Column and wheelhead of a tool grinder, 1,400 N in all, hang on one upright screw and must stay put without a brake. Design that screw. Heights are from the worm's axis:

- worm wheel, 20 mm bore with a 6 mm keyway: −12 to 23.8 mm;
- plain bush, 20.04 mm bore: 24 to 49 mm;
- thrust bearing, 20 x 35 x 10 mm, carrying the weight: 56 to 66 mm;
- M20 x 1 lock nut, 10 mm high, on top of it;
- a cap's ceiling at 79 mm;
- the bronze lift nut, Tr24 x 5 and 58 mm long, whose lower end travels from −282 to −512 mm. A stop disc goes under the screw's end, held by an M8 screw.

The handwheel's 4 N m give at most 4 × 5 = 20 N m at the worm wheel and, at 30% efficiency, pull with 2π × 4,000 × 0.3 = 7,540 N against the top stop. Bush and nut are oiled. 200 a year.

The screw hangs from its top, so the weight pulls it straight and its 590 mm length can't buckle.

Tr24 x 5 climbs at atan(5/(π × 21.5)) = 4.2°. Oiled steel on bronze grips up to about 6° (estimate), so the load stays where it is left. The thread runs from the lower end to a neck of 17.5 mm, where the threading tool runs out. This is the weakest section: 7,540 N over 240 mm² is 31 MPa, and 20 N m adds about 19 MPa of shear.

Above the neck, a collar 28 mm across supports the worm wheel. A 20 mm journal then serves wheel, bush and thrust bearing, with a seat for a 28 mm key, and ends in M20 x 1 for the lock nut. It stops 1 mm below the cap. The lower end is tapped M8 for the stop disc.

It is turned from C45 bar: the journal first, then the thread, held against the tailstock. The thread is 480 mm long, 20 times its diameter, so a travelling steady follows the tool; without it the bar would spring away in the middle.

The part in CadQuery (millimetres):

```python
"""Lift screw."""

import cadquery as cq

COLUMN_Z = (487, 1084)
LIFT_RANGE = (-157, 73)
WORM_AT = (715, 800)  # y, z
WORM_WHEEL_W = 24
FEED_D = 24
LIFT_ARM_T = 30
LIFT_NUT_FLANGE = 12
LIFT_NUT_Z = COLUMN_Z[0] - LIFT_ARM_T
LIFT_KEY_L = 28
LIFT_KEY_Z = 6
LIFT_END_Z = LIFT_NUT_Z - LIFT_NUT_FLANGE + LIFT_RANGE[0]
LIFT_THREAD = (LIFT_END_Z - WORM_AT[1], -32)

COARSE = {4: 0.7, 5: 0.8, 6: 1, 8: 1.25, 10: 1.5, 12: 1.75, 16: 2}
CORE = {4: 3.3, 5: 4.2, 6: 5, 8: 6.8, 10: 8.5, 12: 10.2, 16: 14}
KEY_DEPTHS = {4: (2.5, 1.8), 5: (3, 2.3), 6: (3.5, 2.8)}  # DIN 6885: in the shaft, in the hub


def tapped(body, d, mouth, depth):
    """A blind thread, with its core hole three pitches deeper."""
    start = cq.Workplane("XY", origin=(0, 0, mouth))
    thread = start.circle(d / 2).extrude(depth)
    core = start.circle(CORE[d] / 2).extrude(depth + 3 * COARSE[d])
    return body.cut(thread).cut(core)


def key_seat(body, d, width, length, z):
    floor = d / 2 - KEY_DEPTHS[width][0]
    seat = (
        cq.Workplane("YZ", origin=(floor, 0, z))
        .slot2D(length, width, 90)
        .extrude(d / 2 + 1 - floor)
    )
    return body.cut(seat)


(end, relief), r = LIFT_THREAD, FEED_D / 2
screw = (
    cq.Workplane("XZ")
    .polyline([
        (0, end),
        (r - 3, end), (r, end + 3),
        (r, relief),
        (8.75, relief),
        (8.75, -20),
        (13.5, -20), (14, -19.5),
        (14, -WORM_WHEEL_W / 2 - 0.5), (13.5, -WORM_WHEEL_W / 2),
        (10, -WORM_WHEEL_W / 2),
        (10, 77), (9, 78),
        (0, 78),
    ])
    .close()
    .revolve(360, (0, 0, 0), (0, 1, 0))
)
screw = key_seat(screw, 20, 6, LIFT_KEY_L, LIFT_KEY_Z)
screw = tapped(screw, 8, end, 17)

result = screw
```
